- Job: a raised red accent on the left of a toy robot's chest. It carries no other part.
- Datum: x to the robot's left from its midline, y to the rear, z up from the floor.
- It lies on the chest's front skin, a curve |x/a|^2.4 + |y/b|^2.4 = 1. a and b are 52 and 54 mm at z = 140, 57 and 54 at z = 160, and 61 and 53 at z = 178. The skin narrows 1.5° toward the front.
- The chest wall is 2 mm thick, with two holes along y, 3.0 mm across inside and 3.05 mm at the skin, at (x 39, z 167) and (x 36, z 143).
- Keep clear of a 52 mm button ring centred at x 0, z 143.5, and of a collar whose lower edge runs through (33, 179) and (55, 191).
- A child may pick at the edge: 90 N pull, no sharp edges.
- Indoor use, 50,000 a year.

The panel only has to show colour, sit in one place and resist a child's nails. I mould it in red ABS, so that there is no paint to wear off.

Its back follows the chest skin with 0.05 mm left for glue. The front stands 1.8 mm proud, and its rim is rounded to 1 mm, which gives nails little to catch. The smooth outline is about 25 by 41 mm, and passes between ring and collar without touching either.

Two 2.8 mm pegs enter the 3 mm holes. They fix place and angle while the glue sets, and are 2 mm long, as the wall is thick. Each has a 0.4 mm lead-in. The pegs point straight back along the mould's opening direction, so no slide is needed.

The glue carries the pull. Its bed is some 750 mm², so 90 N straight off is 0.12 MPa. A pull at the edge also levers: on a stiff panel of this cornered shape that makes up to seven and a half times as much at the rim, 0.9 MPa, where a sound bond on ABS holds several. The panel bends a little, and so peels, which raises the peak further. So the glue must reach the rim all round, and glued samples must take the 90 N at their edge before the panel is released.

The part in FreeCAD (millimetres):

```python
"""Left chest panel. Its origin is the brief's x 0, y -10, z 143.5; here x points to the robot's left, y up and z to the front."""

import math
import FreeCAD as App
import Part
from FreeCAD import Vector

WALL = 2
DRAFT = 1.5  # of the sculpted shells
GLUE_GAP = 0.05
PEG = 2.8
LEAD = 0.4  # the lead-in of the pegs
Z = Vector(0, 0, 1)
CHEST = [(84, -22, 22, -26, 16, 2.2), (100, -36, 36, -43, 30, 2.2), (116, -46, 46, -51, 39, 2.3), (140, -52, 52, -54, 46, 2.4),
         (160, -57, 57, -54, 57, 2.4), (178, -61, 61, -53, 62, 2.4), (196, -64, 64, -48, 56, 2.4), (216, -61, 61, -40, 46, 2.4)]
CHEST_PANEL, CHEST_PEGS = [(52, 180), (40, 175), (23, 166), (28, 155), (33, 136), (39, 138), (46, 158)], [(39, 167), (36, 143)]
BUTTON_Z = 143.5


def sin(degrees):
    return math.sin(math.radians(degrees))


def cos(degrees):
    return math.cos(math.radians(degrees))


def tan(degrees):
    return math.tan(math.radians(degrees))


def dowel(d, z0, z1, x=0, y=0, lead=LEAD):
    """A round with a lead-in at z0."""
    tip = Part.makeCone(d / 2 - lead, d / 2, lead, Vector(x, y, z0))
    return tip.fuse(Part.makeCylinder(d / 2, z1 - z0 - lead, Vector(x, y, z0 + lead)))


def prism(outline, z0, z1):
    return Part.Face(outline).translated(Z * z0).extrude(Z * (z1 - z0))


def loop(points):
    curve = Part.BSplineCurve()
    curve.interpolate(Points=[Vector(x, y, 0) for x, y in points], PeriodicFlag=True)
    return Part.Wire([curve.toShape()])


def flowing(corners, cut=0.25):
    """A smooth outline within these corners."""
    for _ in range(2):
        corners = [tuple(a + (b - a) * t for a, b in zip(p, q)) for p, q in zip(corners, [*corners[1:], corners[0]]) for t in (cut, 1 - cut)]
    return loop([tuple((a + b) / 2 for a, b in zip(p, q)) for p, q in zip(corners[::2], corners[1::2])])


def meet(solid, x, y):
    """The height where an upright line at x, y leaves the solid."""
    line = Part.makeLine(Vector(x, y, 0), Vector(x, y, 100))
    return max(v.Z for v in line.common(solid).Vertexes)


def crowned(shape, radius):
    """Rounds the rim where the upright sides meet the top."""
    solid = shape.Solids[0]
    # the other edges all touch the flat bottom at z 0
    return solid.makeFillet(radius, [e for e in solid.Edges if e.BoundBox.ZMin > 1])


def spaced(points, count, step):
    """So many points at even steps along a finely drawn line; step(a, b) measures it."""
    run = [0]
    for a, b in zip(points, points[1:]):
        run.append(run[-1] + step(a, b))
    spots, i = [points[0]], 0
    for k in range(1, count - 1):
        s = run[-1] * k / (count - 1)
        while run[i + 1] <= s:
            i += 1
        t = (s - run[i]) / (run[i + 1] - run[i])
        spots.append([a + (b - a) * t for a, b in zip(points[i], points[i + 1])])
    return [*spots, points[-1]], run[-1]


def spline(points, start, end):
    """A cubic spline through the points at the parameters 0, 1, 2 and so on, with exactly these end tangents."""
    last = len(points) - 1
    # each pole is base - share * the next pole
    steps = [(points[0] + start * (1 / 3), 0)]
    for k in range(1, last):
        before, after = (3 if k == 1 else 2), (3 if k == last - 1 else 2)
        here = 12 - before - after
        base, share = steps[-1]
        pivot = here - before * share
        steps.append(((points[k] * 12 - base * before) * (1 / pivot), after / pivot))
    poles = [points[-1], points[-1] - end * (1 / 3)]
    for base, share in reversed(steps[1:]):
        poles.append(base - poles[-1] * share)
    poles += [steps[0][0], points[0]]
    curve = Part.BSplineCurve()
    curve.buildFromPolesMultsKnots(poles[::-1], [4] + [1] * (last - 1) + [4], [float(k) for k in range(last + 1)], False, 3)
    return curve.toShape()


def arch(x, y0, y1, high, n, slope):
    """Half an outline across the chest at height x, from y1 over the depth high to y0. n: 2 an ellipse, 3 full. It leans in by slope, the draft."""
    y, half = (y0 + y1) / 2, (y1 - y0) / 2
    lean = min(slope * abs(high), 0.6 * half)
    rise = [sin(k / 2) ** (2 / n) if 0 < k < 360 else 0 for k in range(361)]
    fine = [(y + (half - lean * r) * math.copysign(abs(cos(k / 2)) ** (2 / n), cos(k / 2)), x, -high * r) for k, r in enumerate(rise)]
    points, long = spaced(fine, 13, math.dist)
    start, end = (Vector(-lean, 0, -way * high).normalize() * (long / 12) for way in (1, -1))
    return spline([Vector(*p) for p in points], start, end)


def row_at(rows, x):
    """The row at x, on curves that pass through the given ones and never overshoot them."""
    rates = [[(v - u) / (b[0] - a[0]) for u, v in zip(a, b)] for a, b in zip(rows, rows[1:])]
    slopes = [rates[0], *([2 * p * q / (p + q) if p * q > 0 else 0 for p, q in zip(a, b)] for a, b in zip(rates, rates[1:])), rates[-1]]
    k = sum(row[0] <= x for row in rows[1:-1])
    h = rows[k + 1][0] - rows[k][0]
    t = (x - rows[k][0]) / h
    return [(1 + 2 * t) * (1 - t) ** 2 * a + t * (1 - t) ** 2 * h * p + t * t * (3 - 2 * t) * b + t * t * (t - 1) * h * q for a, b, p, q in zip(rows[k], rows[k + 1], slopes[k], slopes[k + 1])]


def sections(rows, wall, past):
    """Rows at even steps, set in by wall."""
    x0, x1 = rows[0][0] - abs(wall) / 2, rows[-1][0] + abs(wall) / 2
    fine = []
    for k in range(361):
        x = x0 + (x1 - x0) * (1 - cos(k / 2)) / 2
        before, here, after = (row_at(rows, x + d) for d in (-2, 0, 2))
        y0, y1, z0, z1 = (here[i] + wall * math.hypot(1, (after[i] - before[i]) / 4) * (1 if i % 2 else -1) + past * (i > 2) for i in range(1, 5))
        fine.append((x, y0, y1, z0, z1, here[5]))
    return spaced(fine, 25, lambda a, b: math.hypot(b[0] - a[0], math.dist(a[1:5], b[1:5]) / 1.6))[0]


def lofted(rows, wall=0, draft=DRAFT):
    """The smooth front skin through rows (x, y0, y1, z0, z1, n), set in by wall.
    It reaches over the parting by a quarter of wall."""
    past = -abs(wall) / 4
    rows = sections(rows, wall, past)
    near = [(rows[max(k - 1, 0)], rows[min(k + 1, len(rows) - 1)]) for k in range(len(rows))]
    slopes = [tan(draft) * min(math.hypot(1, max(abs(b[1] - a[1]), abs(b[2] - a[2])) / (b[0] - a[0])), 4) for a, b in near]
    arches = [arch(*r[:4], r[5], slope) for r, slope in zip(rows, slopes)]
    skin = Part.makeLoft([Part.Wire([a]) for a in arches], False, False, False, 8).Faces[0]
    return skin.translated(Vector(0, 0, past))


def skin_panel(outline, form, pegs, high, rim, peg_long=WALL):
    """A raised panel on a sculpted skin. form(wall) gives the body under that skin, set in by wall."""
    panel = crowned(prism(outline, 0, 100).common(form(-high)), rim)
    panel = panel.cut(form(-GLUE_GAP))
    body = form(0)
    dowels = []
    for x, y in pegs:
        foot = meet(body, x, y)
        dowels.append(dowel(PEG, foot - peg_long, foot + high / 2, x, y))
    return panel.fuse(dowels).removeSplitter()


def chest_form(wall):
    """The chest behind its front skin, in the frame of the panel."""
    skin = lofted(CHEST, wall).translated(Vector(0, -BUTTON_Z, -10))
    return skin.extrude(Z * -100)


def make_left_chest_panel():
    lower = lambda points: [(x, z - BUTTON_Z) for x, z in points]
    return skin_panel(flowing(lower(CHEST_PANEL)), chest_form, lower(CHEST_PEGS), 1.8, 1)


result = make_left_chest_panel()
Part.show(result)
```
